Two legs of a drone's landing gear lean outward and need a tie between them. The tie also serves as a rail for lamps, radars and water nozzles.

What it meets:
- The legs' centre lines are 380 mm apart at its height.
- A T-piece on each leg has a round socket for 19.05 mm (3/4 inch) tube. The socket's floor is 19.2 mm from the leg's centre, and an M4 bolt crosses it 31 mm from that centre. Both bolts are parallel.
- Equipment clamps round the same diameter anywhere between the sockets, at angles set on assembly. The heaviest unit weighs 220 g.

What it bears:
- Up to 810 N along its length in a hard landing.
- Rain, spray and grit.

600 a year.

Since everything clamps to 3/4 inch round, plain stock tube is the whole answer: 6061-T6 with a 1.2 mm wall, sawn, drilled in a jig and anodised.

The sockets' floors are 341.6 mm apart. I cut the bar to 340.4 mm, which leaves 0.6 mm at each end, so its length never forces the legs apart.

Two 4.5 mm holes, one 11.2 mm from each end, take the M4 bolts. They are drilled in one jig so that they stay parallel. There are no other holes: the equipment can slide and turn, and the middle keeps its full section.

At a bolt hole 56 mm² remains, so 810 N gives 14 MPa. The bolt presses on the two walls with 810 / (2 × 1.2 × 4) = 84 MPa, also well below yield.

CAD program (FreeCAD, mm):

```python
"""Crossbar."""

from math import radians, tan
import FreeCAD as App
import Part
from FreeCAD import Vector

INCH = 25.4
SIDES = (1, -1)
CLEAR = {3: 3.4, 4: 4.5, 5: 5.5, 6: 6.6, 8: 9}  # ISO 273 medium
BAR_D = 0.75 * INCH
BAR_WALL = 1.2
LEG_X, SPLAY = 161, 10.4
KNEE_Z = 450
BAR_Z = 292
TEE_SEAT = 19.5
TEE_BOLT = 31
DOWN = Vector(0, 0, -1)


def lean(height, angle):
    return abs(height) * tan(radians(angle))


LEG_AT_BAR = LEG_X + lean(KNEE_Z - BAR_Z, SPLAY)
BAR_HALF = LEG_AT_BAR - TEE_SEAT - 0.3

bar = Part.makeCylinder(BAR_D / 2, 2 * BAR_HALF)
bore = Part.makeCylinder(BAR_D / 2 - BAR_WALL, 2 * BAR_HALF + 2, Vector(0, 0, -1))
tube = bar.cut(bore)
# Lay the tube along X, centred on the origin
tube.Placement = App.Placement(Vector(-BAR_HALF, 0, 0), App.Rotation(Vector(1, 1, 1), 120))

holes = [
    Part.makeCylinder(CLEAR[4] / 2, BAR_D + 2, Vector(a * (LEG_AT_BAR - TEE_BOLT), 0, BAR_D / 2 + 1), DOWN)
    for a in SIDES
]

result = tube.cut(holes)
Part.show(result)
```
